- The hook of an underwater line cutter. A 38 mm line enters it from below, and it gives the fixed edge that a blade shears against.
- Datums: forward from the cylinder's shoulder, up from its axis, sideways from the middle plane.
- Cylinder tongue: 50 mm long, flat at 23.5 sideways; two 17.92 mm bolts at 25 forward, ±38 high.
- Blade: slides against this part at 6.5 sideways, ±38 high; its edge stops at 204.5 forward.
- Rod fork: reaches 22.5 sideways, ±17.5 high, and 164 forward.
- Guide screws: M16 at (89, 54), (227, 54), (203, -54), (247, -54); M10 at (71, -47), (109, -47).
- Dowels: 16 mm, and 16.03 where they press into this part, at (116, 54), (90, -54); 8 mm at (200, 54), (60, -62), (230, -62), (220, -46).
- Load: 163 kN forward, on the axis, near the blade's face. 20 a year.

An open hook bends, so depth goes above the throat: 74.5 mm of plate 45 mm thick. The curved inner side sees about 470 MPa, and the load's offset toward the blade adds up to 146. At some 615 MPa mild steel would yield. Wear plate of 450 HB holds about twice that and makes a usable edge as bought, with no heat treatment to warp it.

The throat has a 25.5 mm radius, with no sharp corner where the stress peaks. Its front wall is at 202.5 mm, so the blade passes by 2. The rim is the fixed edge, renewed by dressing the throat's wall.

A step leaves a 28 mm tail beside the tongue and its wall stands 0.5 mm clear of the tongue's end, so only the bolts locate the jaw. A trough 36 mm wide clears the fork.

The blank is plasma-cut, milled past the heated edge, then ground on the blade's side.

The part in FreeCAD (millimetres):

```python
"""Jaw. The hook. The rim of its throat on the blade's side is the fixed shear edge, and is sharpened by dressing the throat's wall.

x runs rearward from the cylinder's shoulder, so places forward of it are negative; y runs up from the axis.
z runs from the face away from the blade (0) to the blade's side (45); the middle plane is at z = 51.5.
"""

from math import cos, radians, sin, sqrt, tan

import FreeCAD as App
import Part
from FreeCAD import Vector

LEAD_IN = 0.5
DRILL_POINT = 140
REAM_STOCK = 0.3
DOWEL_FIT = 0.03  # reamers so much under size grip a dowel, so much over let it slip
TONGUE_L, TONGUE_W = 50, 47
CLEVIS_H = 35
HEAD_HALF = 70  # the jaw's lower edge lies so far below the axis
HEAD_REAR = -3
CHANNEL_W = 13
MOUTH_X, MOUTH_LEAN = -108, 32  # foot of the mouth's rear wall, and its angle from upright
JAW_T, JAW_FRONT, JAW_TOP = 45, -279, 100
JAW_BROW_Y, JAW_CROWN_FRONT, JAW_CROWN_REAR, JAW_TAIL_Y = 56, -231, -105, 78
JAW_FAR = CHANNEL_W / 2 + JAW_T
TAIL_T = JAW_FAR - TONGUE_W / 2
THROAT_X, THROAT_R, THROAT_REAR, THROAT_BLEND = -177, 25.5, -142, 40
HOOK_TIP = -183
STEP_X = -TONGUE_L - 0.5  # the step's wall stands clear of the tongue's end
TROUGH_W = CLEVIS_H + 1  # the clevis runs in it, level with the step
STEP_R = 1
SHANK_D = 18
BIG_D = 16
BIG_PITCH = 2
SMALL_D = 10
SMALL_PITCH = 1.5
JAW_THREAD_L = 25
BOLT_X, BOLT_SPACING = -25, 76
SCREW_Y, SMALL_Y = 54, -47
BOLTS = [(BOLT_X, side * BOLT_SPACING / 2) for side in (1, -1)]
UPPER_SCREWS = [(-227, SCREW_Y), (-89, SCREW_Y)]
LOWER_SCREWS = [(-109, SMALL_Y), (-71, SMALL_Y)]
TIP_SCREWS = [(-247, -SCREW_Y), (-203, -SCREW_Y)]
SHEAR_D = 16
SHEAR_IN_JAW = 20
UPPER_SHEAR, LOWER_SHEAR = (-116, SCREW_Y), (-90, -SCREW_Y)
SHEAR_DOWELS = [UPPER_SHEAR, LOWER_SHEAR]
SHEAR_DRILL = SHEAR_D - 0.25
DOWEL_D = 8
DOWEL_IN_JAW = 11
UPPER_DOWELS = [(-200, SCREW_Y)]
LOWER_DOWELS = [(-60, -62)]
TIP_DOWELS = [(-230, -62), (-220, -46)]
RAIL_DOWELS = UPPER_DOWELS + LOWER_DOWELS + TIP_DOWELS
DOWEL_ROOM = 1  # the drill goes so much deeper than the reamer


def point_length(d):
    """Length of a drill's point."""
    return d / 2 / tan(radians(DRILL_POINT / 2))


def pilot_depth(pitch, thread_l):
    """Full-diameter depth of the drilling under a blind thread."""
    return thread_l + 2 * pitch


def mouth_y(x):
    """The height at which the mouth's leaning rear wall reaches x."""
    return (MOUTH_X - x) / tan(radians(MOUTH_LEAN)) - HEAD_HALF


def drilling(*steps, lead_in=LEAD_IN, pointed=True):
    """The room of a blind hole below z = 0: steps of (diameter, depth), a chamfered mouth and the drill's point."""
    mouth = steps[0][0] / 2
    section, top = [(0, 0), (mouth + lead_in, 0)], lead_in
    for d, depth in steps:
        section += [(d / 2, -top), (d / 2, -depth)]
        top = depth
    section.append((0, -top - point_length(steps[-1][0]) * pointed))
    wire = Part.makePolygon([Vector(x, 0, z) for x, z in section + section[:1]])
    return Part.Face(wire).revolve(Vector(0, 0, 0), Vector(0, 0, 1), 360)


def tapped_hole(d, pitch, thread_l):
    return drilling((d, thread_l), (d - pitch, pilot_depth(pitch, thread_l)))


def dowel_hole(d, fit, depth):
    return drilling((d + fit, depth), (d - REAM_STOCK, depth + DOWEL_ROOM))


def shear_hole(depth):
    return drilling((SHEAR_D, depth), (SHEAR_DRILL, depth + DOWEL_ROOM), pointed=False)


def jaw_outline():
    hook_y = -sqrt(THROAT_R**2 - (HOOK_TIP - THROAT_X) ** 2)
    hook = Vector(HOOK_TIP, hook_y, 0)
    throat_top = Vector(THROAT_X, THROAT_R, 0)

    # Rounding between the throat's top and its rear wall
    round_x = THROAT_REAR - THROAT_R
    round_start = Vector(round_x, THROAT_R, 0)
    round_mid = Vector(round_x + THROAT_R * cos(radians(45)), THROAT_R * sin(radians(45)), 0)
    round_end = Vector(THROAT_REAR, 0, 0)

    # Blend from the throat's rear wall into the mouth's
    lean = radians(MOUTH_LEAN)
    blend_centre = Vector(THROAT_REAR + THROAT_BLEND, mouth_y(THROAT_REAR) + THROAT_BLEND * tan(lean / 2), 0)
    blend_start, blend_mid, blend_end = [
        blend_centre - Vector(cos(a), sin(a), 0) * THROAT_BLEND for a in (0, lean / 2, lean)
    ]

    rim = Part.makePolygon([
        blend_end,
        Vector(MOUTH_X, -HEAD_HALF, 0),
        Vector(HEAD_REAR, -HEAD_HALF, 0),
        Vector(HEAD_REAR, JAW_TAIL_Y, 0),
        Vector(JAW_CROWN_REAR, JAW_TOP, 0),
        Vector(JAW_CROWN_FRONT, JAW_TOP, 0),
        Vector(JAW_FRONT, JAW_BROW_Y, 0),
        Vector(JAW_FRONT, -HEAD_HALF, 0),
        Vector(HOOK_TIP, -HEAD_HALF, 0),
        hook,
    ])
    edges = [
        Part.Arc(hook, Vector(THROAT_X - THROAT_R, 0, 0), throat_top).toShape(),
        Part.LineSegment(throat_top, round_start).toShape(),
        Part.Arc(round_start, round_mid, round_end).toShape(),
        Part.LineSegment(round_end, blend_start).toShape(),
        Part.Arc(blend_start, blend_mid, blend_end).toShape(),
    ]
    return Part.Face(Part.Wire(edges + rim.Edges))


outline = jaw_outline()
big_thread, small_thread = tapped_hole(BIG_D, BIG_PITCH, JAW_THREAD_L), tapped_hole(SMALL_D, SMALL_PITCH, JAW_THREAD_L)
rail_dowel, shear_dowel = dowel_hole(DOWEL_D, -DOWEL_FIT, DOWEL_IN_JAW), shear_hole(SHEAR_IN_JAW)
bolt_hole = drilling((SHANK_D, JAW_T), pointed=False)

jaw = outline.extrude(Vector(0, 0, JAW_T))

# Step for the tongue, and trough for the clevis
step = Part.makeBox(-2 * STEP_X, 2 * JAW_TOP, JAW_T, Vector(STEP_X, -JAW_TOP, TAIL_T))
step = step.makeFillet(STEP_R, [e for e in step.Edges if e.BoundBox.YLength > STEP_R])
trough = Part.makeBox(-THROAT_X, TROUGH_W, JAW_T, Vector(THROAT_X, -TROUGH_W / 2, TAIL_T))
trough = trough.makeFillet(STEP_R, [e for e in trough.Edges if e.BoundBox.XLength > STEP_R])
jaw = jaw.cut(step).cut(trough).removeSplitter()

holes = []
for hole, places, z in [
    (big_thread, UPPER_SCREWS + TIP_SCREWS, JAW_T),
    (small_thread, LOWER_SCREWS, JAW_T),
    (rail_dowel, RAIL_DOWELS, JAW_T),
    (shear_dowel, SHEAR_DOWELS, JAW_T),
    (bolt_hole, BOLTS, TAIL_T),
]:
    holes += [hole.translated(Vector(x, y, z)) for x, y in places]

result = jaw.cut(holes).removeSplitter()
Part.show(result)
```
